Needed: the plate on which a forklift's navigation lidar sits, 200 a year, for dry indoor use.

- Below it are four standoffs, 40 mm tall and 8 mm across flats, with M5 threads in their tops, on a 130 x 100 mm rectangle (130 across the truck).
- Above it is the lidar, 0.83 kg, with a 106 mm square base and four blind M5 threads in its underside on a 76 mm square. Both patterns share one centre.
- Two antennas stand 100 mm to either side of that centre, on 13 mm ball joints.
- The lidar must sit flat and come off for exchange with ordinary keys.

The load is under a kilogram, so the plate only has to be flat and join two hole patterns. I cut it by laser from 4.76 mm aluminium 5052-H32. Indoors it needs no paint, which also keeps the seat under the lidar even.

It measures 150 x 120 mm with 8 mm corners. That puts 10 mm of material beyond each standoff's centre and keeps the edge 25 mm inside the antennas' centres.

All eight holes are 5.5 mm clearance holes. The outer four take screws from above into the standoffs. They lie 12 mm outside the lidar's base, so a key reaches them with the lidar in place. The inner four take screws from below into the lidar, and the 40 mm standoffs leave room for the heads. The lidar can therefore be lifted off together with its plate and exchanged on a bench.

CAD program (CadQuery, mm):

```python
"""Lidar platform."""

import cadquery as cq

T5 = 4.76
CLEAR = {3: 3.4, 4: 4.5, 5: 5.5, 6: 6.6, 8: 9, 10: 11, 12: 13.5, 14: 15.5, 16: 17.5, 20: 22}
LIDAR_POSTS = (130, 100)
LIDAR_SCREWS = 76

platform = (
    cq.Workplane("XY")
    .rect(LIDAR_POSTS[0] + 20, LIDAR_POSTS[1] + 20)
    .extrude(T5)
    .edges("|Z")
    .fillet(8)
)
holes = (
    cq.Workplane("XY")
    .rarray(*LIDAR_POSTS, 2, 2)
    .circle(CLEAR[5] / 2)
    .extrude(T5)
    .rarray(LIDAR_SCREWS, LIDAR_SCREWS, 2, 2)
    .circle(CLEAR[5] / 2)
    .extrude(T5)
)

result = platform.cut(holes)
```
